The hood of a waste screen rests on a ledge along the top of each side wall, and people take its covers off by hand to clear jams. This part is that ledge for half a deck. Take the deck's middle and the wall's inner face as datum. The wall below is 9.53 mm thick; a like part joins at the middle, and an end flange stands at 2,020 mm. The covers' feet are 2.28 mm sheet, reach 66.5 mm outward, and take M6 x 12 wing screws 38.5 mm out. The screws stand at 132.5, 297.5, 462.5, 727.5, 892.5, 1,057.5, 1,322.5, 1,487.5, 1,652.5, 1,827.9 and 1,992.9 mm. A cover weighs 22 kg. The hall is damp and dusty, and nothing loose may fall into the machine. Yearly need: 160.

Covers come off often, so the screws need a thread that stays with the machine. A strip of S235 plate, 9.53 mm thick, gives M6 a thread 1.6 diameters deep, and there are no nuts to lose. An M6 x 12 screw through the 2.28 mm sheet uses all of it.

The strip is 66.5 mm wide: flush with the wall's inner face, so that no waste lodges there, and level with the edge of the covers' feet outside. At 2,019 mm it is 1 mm shorter than the space up to the end flange, so the finished wall can be lowered in.

The outline is laser cut. The eleven holes are then drilled and tapped M6 right through, and masked when the welded wall is painted.

CAD program (OpenSCAD, mm):

```openscad
/* Top flange. x runs along the wall from the deck's middle. y runs outward from the deck's long centreline,
   so the wall's inner face, the brief's datum, lies at y = 633.47. */

$fn = 96;

PLATE = 9.53;
LIGHT = 6.35;
TUBE = 127;
HALF_W = 770;
HALF_L = 2020;
WALL_OUT = HALF_W - TUBE;
WALL_IN = WALL_OUT - PLATE;
FLANGE_X = 700;
UPPER_L = HALF_L - 1;  // drops in between the end flanges
END_Y = HALF_L + PLATE;  // outer face of the end flanges
LONG_COVERS = 6;
COVER_L = 595;
HOOD_L = 2 * (END_Y + LIGHT);
SHORT_COVER_L = (HOOD_L - LONG_COVERS * COVER_L) / 2;
WING_D = 6;
WING_X = 672;
WING_PITCH = 165;

function spaced(count, pitch) = [for (k = [0 : count - 1]) (k - (count - 1) / 2) * pitch];

COVERS = concat(
    [for (y = spaced(LONG_COVERS, COVER_L)) [y, COVER_L]],
    [for (y = spaced(2, HOOD_L - SHORT_COVER_L)) [y, SHORT_COVER_L]]
);

function wing_y(length) = spaced(length == COVER_L ? 3 : 2, WING_PITCH);

module flange() {
    linear_extrude(PLATE, center = true)
        difference() {
            translate([0, WALL_IN])
                square([UPPER_L, FLANGE_X - WALL_IN]);
            for (cover = COVERS)
                if (cover[0] > 0)
                    for (d = wing_y(cover[1]))
                        translate([cover[0] + d, WING_X])
                            circle(d = WING_D);  // tapped M6
        }
}

flange();
```
